Design the shaft that swings the barrier arm of a wheelchair lift. Measure from the outer face of the carriage's side, outward positive.

- Gearmotor: 14 mm hollow output with a 5 mm keyway, from -40 to -2.
- Two plain bushes of 25 mm bore, in plates at 0 to 10 and 52 to 62.
- Lock hub: 25 mm bore, 12 to 50, held by an 8 mm cross pin at 19.
- Arm's hub: 25.1 mm bore, 65 to 81, driven by an 8 mm cross pin at 73.
- Arm's tube: 23 mm bore from 81 on. It starts to bend at 129. An M8 wing screw holds it at 113, so that the arm comes off by hand. The two cross pins are parallel, and the wing screw stands square to them.

The motor gives 20 N m, 25 at peak, over 170 degrees. Someone leaning on the arm bends the shaft with 217 N m. It goes in from outside, after the bushes. Dry indoor use, 300 a year.

The leaning load sets the strength. At the outer bush 217 N m gives about 140 MPa in a 25 mm shaft, comfortable for C45.

The shaft steps to suit its neighbours. The main length is 24.96 mm, to run in the bushes and slide through the lock hub. Inside the carriage it drops to just under 14 mm for the gearmotor, where 25 N m is about 47 MPa of shear before the keyseat is counted. Outside, a 22.7 mm spigot reaches 46 mm into the arm's tube and steadies it; it ends 2 mm before the tube bends.

Two 8 mm cross holes take the pins for lock hub and arm. The M8 thread goes right through the spigot, so the wing screw has plenty of grip. It is turned from both ends, 166 mm long, with chamfered tips to find their bores, and then keyseated and cross-drilled.

The part in FreeCAD (millimetres):

```python
"""Arm shaft, along Z. The outer face of the carriage's side is at Z = -268, and outward is -Z."""

import FreeCAD as App
import Part
from FreeCAD import Vector

SEAM = 268
SHEET = 2
INSIDE = SEAM - SHEET
ARM_D = 28
ARM_WALL = 2.5
ARM_ROOT = -349
WING_X = -381
DOG_X = -341
ARM_PLATE_T = 10
ARM_GAP = 42
LOCK_PIN = 12
DISC_X = -SEAM - ARM_PLATE_T - ARM_GAP / 2
ARM_CASE = 38
ARM_KEY_X = -246
X, Y, Z = Vector(1, 0, 0), Vector(0, 1, 0), Vector(0, 0, 1)


def turned(*corners):
    """Half the section of a round piece, as radius and height."""
    points = [Vector(r, 0, z) for r, z in corners]
    return Part.Face(Part.makePolygon(points + points[:1]))


def drill(shape, places, direction, d, depth):
    """Holes from the places, along a direction."""
    return shape.cut([Part.makeCylinder(d / 2, depth, at, direction) for at in places])


def keyway(shape, at, length, width, depth):
    """A keyseat with round ends, sunk from a place on a shaft."""
    r = width / 2
    h = length / 2 - r
    a, b = at + Vector(-r, 0, -h), at + Vector(-r, 0, h)
    c, d = at + Vector(r, 0, h), at + Vector(r, 0, -h)
    slot = Part.Wire([
        Part.LineSegment(a, b).toShape(),
        Part.Arc(b, at + Vector(0, 0, length / 2), c).toShape(),
        Part.LineSegment(c, d).toShape(),
        Part.Arc(d, at + Vector(0, 0, -length / 2), a).toShape(),
    ])
    return shape.cut(Part.Face(slot).extrude(Vector(0, -depth, 0)))


start, end, spigot = WING_X - 14, ARM_CASE - INSIDE - 1, ARM_D / 2 - ARM_WALL - 0.15
shaft = turned(
    (0, start),
    (spigot - 1, start), (spigot, start + 1),
    (spigot, ARM_ROOT + 1),
    (12.48, ARM_ROOT + 1),
    (12.48, -SEAM - 0.5), (12.48 - 0.5, -SEAM),
    (6.98, -SEAM),
    (6.98, end - 0.8), (6.98 - 0.8, end),
    (0, end),
).revolve(Vector(0, 0, 0), Z, 360)
shaft = keyway(shaft, Vector(0, 7, ARM_KEY_X), 25, 5, 3)
shaft = drill(shaft, [Vector(0, 13, WING_X)], -Y, 8, 26)  # tapped
shaft = drill(shaft, [Vector(13, 0, x) for x in (DOG_X, DISC_X + LOCK_PIN)], -X, 8, 26)

result = shaft
Part.show(result)
```
